- Keeps dust and splashes out between a robot joint's metal housing and its plastic cap.
- The housing is a round barrel, Ø150 outside and Ø141 inside, cut off at a slant of 20°. The gasket lies on that slanted rim.
- Six screw seats just inside the rim reach out to a radius of 70.5 mm, seen along the barrel. The gasket must not cover them.
- With the cap on, the gap is 1.45 mm along the barrel's axis.
- The cap is light plastic on six small screws, so the seal may push back only gently.
- The cap comes off for service; the gasket should stay in place.
- Two per arm, 1600 a year, IP54.

Cut at 20°, a round barrel shows an oval rim, so a round ring wouldn't fit it. I stretch one axis by 1 / cos 20° = 1.064. The outside becomes 160.3 × 150.6 mm and the inside 151.1 × 142 mm.

The inner edge passes the screw seats with 0.5 mm to spare. The strip has no holes and is at least 4.3 mm wide.

Square to the rim the gap is 1.45 × cos 20° = 1.36 mm. Foam 2 mm thick is squeezed there by 32 %, enough to seal without lifting a light cap between its screws.

Closed-cell foam with an adhesive back stays on the housing when the cap comes off. The flat shape is cut with a steel-rule die, a cheap tool for this number.

CAD program (FreeCAD, mm):

```python
"""Large cap gasket."""

import math

import FreeCAD as App
import Part
from FreeCAD import Vector

SLANT = 20  # of the cap's seam
GASKET_FREE = 2

d = 150  # barrel
chamber_d = 141


def gasket_radii():
    """Outer and inner half axes of a cap's gasket, lying flat."""
    stretch = 1 / math.cos(math.radians(SLANT))
    return [(r * stretch, r) for r in (d / 2 + 0.3, chamber_d / 2 + 0.5)]


def make_ellipse(major, minor):
    edge = Part.Ellipse(Vector(0, 0, 0), major, minor).toShape()
    return Part.Face(Part.Wire([edge])).extrude(Vector(0, 0, GASKET_FREE))


def make_gasket():
    outer, inner = gasket_radii()
    return make_ellipse(*outer).cut(make_ellipse(*inner))


result = make_gasket()
Part.show(result)
```
